Two of these members tie the base of a benchtop dispensing robot together and carry its deck and table axis. 600 are needed a year.

Positions are from the middle of the member's length and from the underside of the deck strips, which lie on it.

- Side members: inner faces 586 mm apart. Each takes an M6 screw into the member's end, 9.5 mm down, and a 4 mm dowel 29 mm down.
- Deck strips: M4 screws from below at 166, 174 and 231.5 mm on both sides. Those at 166 and 174 stand 2.5 mm off the centre line, to opposite sides.
- Table axis: M4 screws from below at 51 mm on both sides, passing through a 15 mm strip, and a 6 mm dowel upwards in the middle.
- Load: at the end of the table's travel one member takes all of a 10 kg load at mid-span. It may sag 0.1 mm at most.

Sag decides the section. A flat bar of 19.05 × 38.1 mm on edge has I = 19.05 × 38.1³ / 12 = 87,800 mm⁴. With 98 N in the middle of 586 mm it bends by 0.07 mm. A bar only 25 mm high would bend by 0.24 mm.

Standard 6063 bar needs no die. It is sawn, its ends are squared on the router, and the end holes are drilled in a jig. Each end has one M6 thread and one pressed dowel, so the member cannot turn about its screw.

The eight vertical screw holes are counterbored 19 mm deep from below. The heads then sit halfway up, and the screws can be 19 mm shorter. The counterbores are 8 mm wide, so at 166 and 174 mm they would touch if they stood in line. The offset to opposite sides leaves 1.4 mm between them.

The model, in build123d:

```python
"""Cross member. The origin is the middle of the bar, with z up; the deck strips lie on z = 19.05."""

from typing import NamedTuple
from build123d import *

CROSS_W, CROSS_H = 19.05, 38.1  # flat bar of the cross members, on edge
DECK = 128
HALF = 320
SIDE_W = 27
INNER = HALF - SIDE_W
STRIP_W = 123
STRIP_H = 15
STRIP_RIB, STAGGER = 57.5, 2.5  # screw ribs from a strip's middle; the screws of neighbouring ribs are staggered
STRIP_X = (INNER - 1.5 * STRIP_W, INNER - STRIP_W / 2)
CROSS_Z, CROSS_PIN_Z = DECK - STRIP_H - CROSS_H / 2, 84  # heights above the bench of the cross members' middle, and of the dowels in their ends
ROWS = (45, 103.5)  # the side members' two bolt rows


def facing(origin, z_dir, x_dir=None):
    return Location(Plane(origin=origin, x_dir=x_dir, z_dir=z_dir))


UP = (0, 0, 1)
DOWN = (0, 0, -1)
THREADS = {3: 0.5, 4: 0.7, 5: 0.8, 6: 1, 8: 1.25}
CLEARANCE = {3: 3.4, 4: 4.5, 5: 5.5, 6: 6.6}
COUNTERBORE = {3: 6, 4: 8, 5: 9.5}
DOWELS = {3: (10, 4.5), 4: (10, 4), 6: (24, 14)}  # ISO 2338: length, and how far they stand proud
PRESS = -0.02
REAM_SHORT = 0.6
POINT = 0.3  # length of a drill's point, in diameters


class Holes(NamedTuple):
    """Like holes, drilled along way from the mouths at."""
    d: float
    depth: float
    way: tuple
    at: list
    tap: float = 0
    pitch: float = 0
    thread: float = 0
    bore: tuple = ()  # counterbore: diameter, depth
    sink: float = 0  # countersink diameter
    ream: float = 0


def tapped(m, thread, way, at, through=False, pitch=0, spare=3, **more):
    pitch = pitch or THREADS[m]
    thread, spare = (thread + 2 * pitch, 1.6) if through else (thread, spare)
    return Holes(round(m - pitch + 0.01, 1), round(thread + spare * pitch + 0.05, 1), way, at, m, pitch, round(thread, 2), **more)


def clear(m, wall, way, at, sunk=0, sink=0):
    return Holes(CLEARANCE[m], wall + 0.5, way, at, bore=(COUNTERBORE[m], sunk) if sunk else (), sink=sink)


def reamed(d, fit, depth, way, at):
    return Holes(d - 0.2, round(depth + 0.5 + REAM_SHORT, 2), way, at, sink=d + 0.8, ream=d + fit)


def pressed(d, way, at, wall=0):
    """Holes that hold dowels: blind, or through that wall."""
    return reamed(d, PRESS, wall or DOWELS[d][0] - DOWELS[d][1], way, at)


def outline(corners, mode=Mode.ADD):
    """Adds a closed outline to the open sketch; a corner is (x, y) or (x, y, radius)."""
    face = Face(Wire.make_polygon([c[:2] for c in corners]))
    for x, y, radius in (c for c in corners if len(c) == 3):
        face = face.fillet_2d(radius, [face.vertices().sort_by_distance((x, y, 0))[0]])
    add(face, mode=mode)


def turned(corners):
    """A solid of revolution about z from corners (radius, z)."""
    with BuildPart(mode=Mode.PRIVATE) as part:
        with BuildSketch(Plane.XZ):
            outline(corners)
        revolve(axis=Axis.Z)
    return part.part


def drill(holes):
    """Cuts the holes from the open part."""
    for h in holes:
        r = (h.tap or h.ream or h.d) / 2
        mouth = h.bore[0] / 2 if h.bore else r
        side = [(h.sink / 2, 0), (mouth, mouth - h.sink / 2)] if h.sink else [(mouth, 0)]
        if h.bore:
            side += [(mouth, -h.bore[1]), (r, -h.bore[1])]
        if h.tap or h.ream:
            side += [(x, -(h.thread or h.depth - REAM_SHORT)) for x in (r, h.d / 2)]
        cutter = turned([(0, 0), *side, (h.d / 2, -h.depth), (0, -h.depth - POINT * h.d)])
        with Locations(*[facing(at, -Vector(h.way)) for at in h.at]):
            add(cutter, mode=Mode.SUBTRACT)


Y_BOLT_X = STRIP_X[0] - STRIP_RIB
CROSS_HOLES = {
    **{side: tapped(6, 15, (-side, 0, 0), [(side * INNER, 0, ROWS[1] - CROSS_Z)], spare=1.6) for side in (-1, 1)},
    **{f"pin {side}": pressed(4, (-side, 0, 0), [(side * INNER, 0, CROSS_PIN_Z - CROSS_Z)]) for side in (-1, 1)},
    "strips": clear(4, CROSS_H, UP, [(i * (STRIP_X[strip] + rib * STRIP_RIB), i * rib * STAGGER, -CROSS_H / 2) for i in (-1, 1) for strip, rib in ((0, 1), (1, -1), (1, 0))], sunk=19),
    "Y unit": clear(4, CROSS_H, UP, [(i * Y_BOLT_X, 0, -CROSS_H / 2) for i in (-1, 1)], sunk=19),
    "Y pin": pressed(6, DOWN, [(0, 0, CROSS_H / 2)])}

with BuildPart() as member:
    Box(2 * INNER, CROSS_W, CROSS_H)
    drill(CROSS_HOLES.values())

result = member.part
```
